Six push buttons on the rear plate of a robot's base each release one axis's brake, so that an arm link can drop; this part must keep a leaning hand, a cable or a dropped tool from pressing one, while a fingertip still can. The buttons have rubber boots 13 mm across that stand 3 mm proud of the plate, at 0 and ±20 mm across and ±9 mm up from the group's centre. Four M3 threads lie flush with the plate at ±37.5 and ±18.5 mm from the same centre, and other fittings leave a field of 100 x 60 mm; the place sees dust and water, and the yearly need is 1,500.

A thick plate with one hole to a button does most of the job. At 8 mm thick it stands 5 mm above the boots, so anything flat or wide rests on the plate. A screwdriver or a cable's end that is pushed straight into a hole still reaches the button, as a fingertip does; a dropped tool falls past, since the rear plate stands upright. The holes are 14 mm, which leaves 0.5 mm round each boot and lets a fingertip in. Between them stay webs of 6 mm one way and 4 mm the other.

The outline is 88 x 50 mm with 5 mm corners, enough to surround the four 3.4 mm screw holes.

On a plain guard nothing would tell the six buttons apart, and the wrong one drops the wrong link. So each hole has its axis's number on the outer face, 5 mm high and engraved 0.3 mm deep, in the 9 mm strips above and below the holes. Seen from outside, 1, 2 and 3 stand over the upper row from the left, and 4, 5 and 6 under the lower one; the designer of the board behind the plate is asked to wire its buttons in this order. Turned half round, the guard would fit its screws as well and name the wrong buttons, so it goes on with the 1 at the top left.

5052 aluminium needs no paint in this place. The laser cuts only the outline. The screw holes are less than half as wide as the plate is thick, which is poor for a laser, so they are drilled; in the same set-up the finger holes are drilled and the numbers engraved. Tumbling then rounds the edges that fingers touch.

The part in CadQuery (millimetres):

```python
"""Button guard."""

import cadquery as cq


def grid(us, vs):
    return [(u, v) for u in us for v in vs]


CLEARANCE = {3: 3.4}
BRAKE_HOLES = grid((-37.5, 37.5), (-18.5, 18.5))
BUTTONS = grid((-20, 0, 20), (-9, 9))
BUTTON_GUARD, FINGER_HOLE = (88, 50), 14  # the buttons lie 5 deep in it
TOOL_SHEET = 8

# The axes' numbers, 3 x 5, engraved with a 0.6 cutter; its round corners aren't drawn. On the robot x points left and y down, so the figures are turned half round
BARS = grid((0,), (2.2, 0, -2.2))
FIGURES = [  # the middles of the level and of the upright strokes of 1 to 6
    ([], [(0, 1.1), (0, -1.1)]), (BARS, [(1.2, 1.1), (-1.2, -1.1)]), (BARS, [(1.2, 1.1), (1.2, -1.1)]),
    ([(0, 0)], [(-1.2, 1.1), (1.2, 1.1), (1.2, -1.1)]), (BARS, [(-1.2, 1.1), (1.2, -1.1)]), (BARS, [(-1.2, 1.1), (-1.2, -1.1), (1.2, -1.1)])]
FIGURES_AT = [(x, y) for y in (-20.5, 20.5) for x in (20, 0, -20)]

guard = (
    cq.Workplane("XY")
    .rect(*BUTTON_GUARD)
    .extrude(TOOL_SHEET)
    .edges("|Z")
    .fillet(5)
    .faces(">Z")
    .workplane(origin=(0, 0, 0))
    .pushPoints(BUTTONS)
    .hole(FINGER_HOLE)
    .faces(">Z")
    .workplane(origin=(0, 0, 0))
    .pushPoints(BRAKE_HOLES)
    .hole(CLEARANCE[3])
)

for (x, y), strokes in zip(FIGURES_AT, FIGURES):
    for size, spots in zip([(3, 0.6), (0.6, 2.8)], strokes):
        for u, v in spots:
            stroke = cq.Workplane("XY", origin=(x - u, y - v, TOOL_SHEET)).rect(*size).extrude(-0.3)
            guard = guard.cut(stroke)

result = guard
```
